Two floor sensors on an indoor robot, one reading a magnetic strip and one reading floor tags, each need a holder on top of the steel chassis plate; one design should serve both, 120 a year. Taking the sensor's back face and the plate's top as datum, the plate has two M5 threads 60 mm apart and 15 mm behind the sensor's back, and the sensor has two M4 threads, also 60 mm apart, whose nominal height is 17 mm above the plate. A sensor weighs up to 110 g, and its height over the floor must be adjustable by a few millimetres when the robot is set up.

A light sensor on two pairs of screws at right angles calls for a plain angle. It is laser-cut from 2 mm aluminium and bent once, which needs no tool of its own. Aluminium also adds no magnetic metal behind the strip sensor.

The bracket is 84 mm wide, so 12 mm of sheet lies outside each screw. The foot is 24 mm deep with 5.5 mm holes, and the screw heads stay about 6 mm clear of the bend. The upright is 31 mm high.

Its two upright slots are 4.5 mm wide with 8 mm between their end centres, from 15 to 23 mm above the plate. From the nominal 17 mm the sensor can therefore go 2 mm down or 6 mm up.

The part in build123d (millimetres):

```python
"""Sensor bracket. On the chassis's top, with the sensor's back at y = 0. The slots set the sensor's height."""

from build123d import *

CHASSIS_Z = 21
SHEET_T = 2
SENSOR_Z = 38
SENSOR_SCREWS = 60
SENSOR_FOOT = 15
SIDES = (1, -1)
CLEAR = {3: 3.4, 4: 4.5, 5: 5.5, 6: 6.6, 8: 9}


def pairs(*points):
    return [(s * x, y) for x, y in points for s in SIDES]


def outline(points):
    """A face through corners (x, y) or (x, y, radius)."""
    face = Face(Wire.make_polygon([p[:2] for p in points]))
    for x, y, *radius in points:
        if radius:
            face = face.fillet_2d(radius[0], [face.vertices().sort_by_distance((x, y, 0))[0]])
    return face if face.normal_at().Z > 0 else -face


def folded(line, thickness, radius):
    """The section of a bent sheet whose middle runs through these corners."""
    line = [Vector(*p) for p in line]
    ways = [(b - a).normalized() for a, b in zip(line, line[1:])]
    edges = {1: [], -1: []}
    for k, p in enumerate(line):
        a, b = ways[max(k - 1, 0)], ways[min(k, len(ways) - 1)]
        across, turn = Vector(-a.Y - b.Y, a.X + b.X) / (1 + a.dot(b)), a.cross(b).Z
        for side, corners in edges.items():
            q = p + across * (side * thickness / 2)
            corners.append((q.X, q.Y, radius + thickness * (side * turn < 0)) if abs(turn) > 1e-6 else (q.X, q.Y))
    return outline(edges[1] + edges[-1][::-1])


t = SHEET_T
with BuildPart() as bracket:
    extrude(folded([(-SENSOR_FOOT - 9, t / 2), (-t / 2, t / 2), (-t / 2, 31)], t, t).moved(Plane.YZ.location), SENSOR_SCREWS / 2 + 12, both=True)
    with Locations(pairs((SENSOR_SCREWS / 2, -SENSOR_FOOT))):
        Hole(CLEAR[5] / 2)
    with BuildSketch(Plane.XZ), Locations([(s * SENSOR_SCREWS / 2, SENSOR_Z - CHASSIS_Z + 2) for s in SIDES]):
        SlotCenterToCenter(8, CLEAR[4], rotation=90)
    extrude(amount=t, mode=Mode.SUBTRACT)

result = bracket.part
```
